A shifter's cable casing ends in this hollow screw, which is turned out of the housing by at least 4.5 mm to take up slack. Lengths count from the housing's nose. Inward there is a plastic M6 × 1 thread, 14 mm deep. Outward a sliding knob, 13.6 mm long, drives the screw and must be able to lift 0.45 mm to click; its bore is 6.3 mm at the nose and 8 mm square further out. A coil spring, 7.5 mm across, pushes the knob inward, and its outer end rests on the screw at 7.3 mm. The casing's ferrule needs a seat 5.8 mm across and 6.5 mm deep, and presses with up to 250 N. A new 1.2 mm wire is pushed through from inside, unseen. Rain reaches the screw. Yearly number: 300,000.

Thread, square and thin-walled seat in one small outdoor part suit aluminium 6061-T6: cold-headed soft, thread rolled, hardened to T6, wire hole drilled, then anodised.

The M6 stem fills 13.8 mm of the plastic thread. Turned out 5.25 mm, 8.5 mm still hold. The stem's core round the 2.4 mm wire hole is about 13 mm², so 250 N gives 19 MPa.

At 7.3 mm the stem steps up to a square, 7.6 mm across flats. Its shoulder takes the spring, and the knob slides on it with 0.4 mm of play. The square also houses the ferrule's seat and leaves a wall of 0.9 mm at the flats.

A 10 mm flange, 1.3 mm thick, starts at 14.2 mm. That is 0.6 mm beyond the knob, so the knob can click but cannot come off. The inner end opens to 4.4 mm as a funnel, which catches the tip of a new wire.

The part in FreeCAD (millimetres):

```python
"""Adjuster screw, as it stands when turned in. z runs outward along the wire; the housing's nose is at z = 38.3."""

import FreeCAD as App
import Part
from FreeCAD import Vector

COIL_FITTED = 4.6
FLANGE, FLANGE_D = (52.5, 53.8), 10
THREAD_D = 6
STEM_TIP = 24.5
SPRING_SEAT = 41
SHOULDER = SPRING_SEAT + COIL_FITTED
SQUARE_AF = 7.6
SQUARE_D = 8.8
FERRULE_D, FERRULE_L, WIRE_WAY, MOUTH_D = 5.8, 6.5, 2.4, 4.4  # seat for the ferrule of 4 mm shift casing


def turned(*profile):
    """A solid about z through (radius, z), closed on the axis."""
    points = [(0, profile[0][1]), *profile, (0, profile[-1][1]), (0, profile[0][1])]
    wire = Part.makePolygon([Vector(r, 0, z) for r, z in points])
    return Part.Face(wire).revolve(Vector(0, 0, 0), Vector(0, 0, 1), 360)


def square(length):
    """The square that the knob slides on, from the shoulder outward, with its corners trimmed to SQUARE_D."""
    box = Part.makeBox(SQUARE_AF, SQUARE_AF, length, Vector(-SQUARE_AF / 2, -SQUARE_AF / 2, SHOULDER))
    return box.common(Part.makeCylinder(SQUARE_D / 2, length, Vector(0, 0, SHOULDER)))


under, end = FLANGE
screw = turned((THREAD_D / 2 - 0.5, STEM_TIP), (THREAD_D / 2, STEM_TIP + 0.5), (THREAD_D / 2, under),
               (FLANGE_D / 2, under), (FLANGE_D / 2, end - 0.5), (FLANGE_D / 2 - 0.5, end))
screw = screw.fuse(square(under - SHOULDER))
screw = screw.cut(
    turned((MOUTH_D / 2, STEM_TIP), (WIRE_WAY / 2, STEM_TIP + (MOUTH_D - WIRE_WAY) / 2), (WIRE_WAY / 2, end - FERRULE_L),
           (FERRULE_D / 2, end - FERRULE_L), (FERRULE_D / 2, end))
)

result = screw.removeSplitter()
Part.show(result)
```
